Each end of a delivery robot needs a seat for two swivel casters. Measure from the vehicle's middle at floor level: x along, y across, z up.

- Caster plates, 100 x 80 mm, press up at z = 100, centred on (450, ±238). Each has four 9 mm holes at ±40, ±30.
- Steel plates 5 mm thick stand on edge below, with their tops at z = 100: two along x at y = ±120, two across at x = 382 and 518, reaching y = ±260. The first two rise higher where x is below 370 and end at x = 560.
- Posts of 16 mm diameter stand on top at (545, ±215) and, at one end of the vehicle, also at (450, ±258).
- The covers' inner faces run from (372, 272) to (414, 296) and from (539, 297) to (593, 241), mirrored in y.

One caster carries up to 1.4 kN. Indoor use. We need 300 a year.

One flat plate can seat both casters and tie the four upright plates together, so I laser-cut it from 8 mm S235 and weld it down.

Between the two cross plates the caster load spans 136 mm. Taking only an 80 mm wide strip, 1,400 x 136 / 4 = 48 N m gives about 56 MPa, which is low for this steel. The thickness also gives the M8 caster screws a full 8 mm of thread, so no nuts are needed on top.

The plate runs from x = 372 to 560 and to y = ±282. Square corners would run into the covers: the outer one would reach about 5 mm past the cover's inner face. I cut the outer corners by 48 mm and the inner ones by 25 mm, and round them to 12 mm. A window of 80 x 160 mm opens the middle. The plate is symmetrical about the centreline, so the same piece serves both ends.

The model, in FreeCAD:

```python
"""Caster bridge. Its underside is z = 0, which lies 100 mm above the floor; x and y are the vehicle's."""

import FreeCAD as App
import Part
from FreeCAD import Vector

WEB_X = 560
BRIDGE_X = 372
BRIDGE_Y = 282
BRIDGE_T = 8
BRIDGE_CORNERS = (25, 48)
CASTER_X = 450
CASTER_Y = 238
CASTER_BOLT = (40, 30)


def four(x, y):
    return [(x, y), (-x, y), (-x, -y), (x, -y)]


def pair(x, y):
    return [(x, y), (x, -y)]


def round_corners(plate, r):
    return plate.makeFillet(r, [e for e in plate.Edges if e.BoundBox.ZLength > BRIDGE_T / 2])


def holes(points, d):
    return [Part.makeCylinder(d / 2, BRIDGE_T, Vector(x, y, 0)) for x, y in points]


def windows(points, width, height, r=6):
    return [
        round_corners(Part.makeBox(width, height, BRIDGE_T, Vector(x - width / 2, y - height / 2, 0)), r)
        for x, y in points
    ]


inner, outer = BRIDGE_CORNERS
outline = Part.makePolygon([
    Vector(BRIDGE_X + inner, -BRIDGE_Y, 0),
    Vector(WEB_X - outer, -BRIDGE_Y, 0),
    Vector(WEB_X, -BRIDGE_Y + outer, 0),
    Vector(WEB_X, BRIDGE_Y - outer, 0),
    Vector(WEB_X - outer, BRIDGE_Y, 0),
    Vector(BRIDGE_X + inner, BRIDGE_Y, 0),
    Vector(BRIDGE_X, BRIDGE_Y - inner, 0),
    Vector(BRIDGE_X, -BRIDGE_Y + inner, 0),
    Vector(BRIDGE_X + inner, -BRIDGE_Y, 0),
])
bridge = Part.Face(outline).extrude(Vector(0, 0, BRIDGE_T))
bridge = round_corners(bridge, 12)
bridge = bridge.cut(
    windows([((BRIDGE_X + WEB_X) / 2, 0)], 80, 160, 20)
    + holes([(x + dx, y + dy) for x, y in pair(CASTER_X, CASTER_Y) for dx, dy in four(*CASTER_BOLT)], 8)
)

result = bridge
Part.show(result)
```
